Please design the shaft between coupling and impeller of a small waterjet. It turns at up to 17,000 rpm, carries 0.05 N·m at a start and 4.5 N of thrust toward the motor, and runs in grease and fresh water.

All positions are from the forward face of the front bush, positive toward the stern:
- Motor shaft's end: -14 mm.
- Coupling: bore 2 mm, aft end at -5 mm, M2 grub screw at -7.3 mm.
- Front bush: 0 to 2.4 mm, bore 2.03 mm.
- Rear bush: 70 to 73 mm, bore 2.03 mm.
- Impeller hub: 73.5 to 91 mm, bore 2.05 mm from its forward end to a floor at 89 mm, closed at its aft end, two opposed M2 grub screws at 80.5 mm.

The shaft must draw out astern through both bushes, with the impeller on it.

The bores settle the diameter at 2 mm. I take ground stainless rod of grade 303, which is already round and smooth enough to run in the bushes and doesn't rust. It only has to be faced to 100 mm, which leaves 3 mm to the motor's shaft and ends inside the impeller's hub.

Each end has one flat, 4 mm long and 0.2 mm deep, milled on the same side. Their middles lie 3.7 mm and 91.5 mm from the front end, under the grub screws. The flats give one screw at each end a face to drive on. The front one also keeps the burrs that its screw raises below the round, so the shaft still slides out through the bushes. The impeller's second screw bears on the round opposite the flat; its burrs stay inside the hub.

At a flat I count the shaft as 1.8 mm round: 16 x 50 / (π x 1.8³) = 44 MPa, well within 303. Chamfers of 0.3 mm at both ends protect the bushes when it is fed in.

The model, in CadQuery:

```python
"""Drive shaft, with a flat for the coupling and one for the impeller.

Origin at the front end, 11 mm ahead of the front bush's forward face; x points astern.
SHAFT_FRONT, IMPELLER_X and COUPLING_X are counted from a point 92 mm astern of that face.
"""

import cadquery as cq

SHAFT_D, SHAFT_LENGTH, SHAFT_FRONT = 2, 100, -103
FLAT_DEPTH, FLAT_LENGTH = 0.2, 4
SHAFT_CHAMFER = 0.3
IMPELLER_X = -1
IMPELLER_GRUB = 10.5  # from the impeller's aft face
COUPLING_X = -111
COUPLING_GRUBS = (2.3, 11.7)

SHAFT_FLATS = (COUPLING_X + COUPLING_GRUBS[1] - SHAFT_FRONT, IMPELLER_X - IMPELLER_GRUB - SHAFT_FRONT)

shaft = (
    cq.Workplane("YZ")
    .circle(SHAFT_D / 2)
    .extrude(SHAFT_LENGTH)
    .faces("<X or >X")
    .edges()
    .chamfer(SHAFT_CHAMFER)
)
flats = (
    cq.Workplane("XY", origin=(0, 0, SHAFT_D / 2 - FLAT_DEPTH))
    .pushPoints([(x, 0) for x in SHAFT_FLATS])
    .rect(FLAT_LENGTH, SHAFT_D)
    .extrude(SHAFT_D / 2)
)

result = shaft.cut(flats)
```
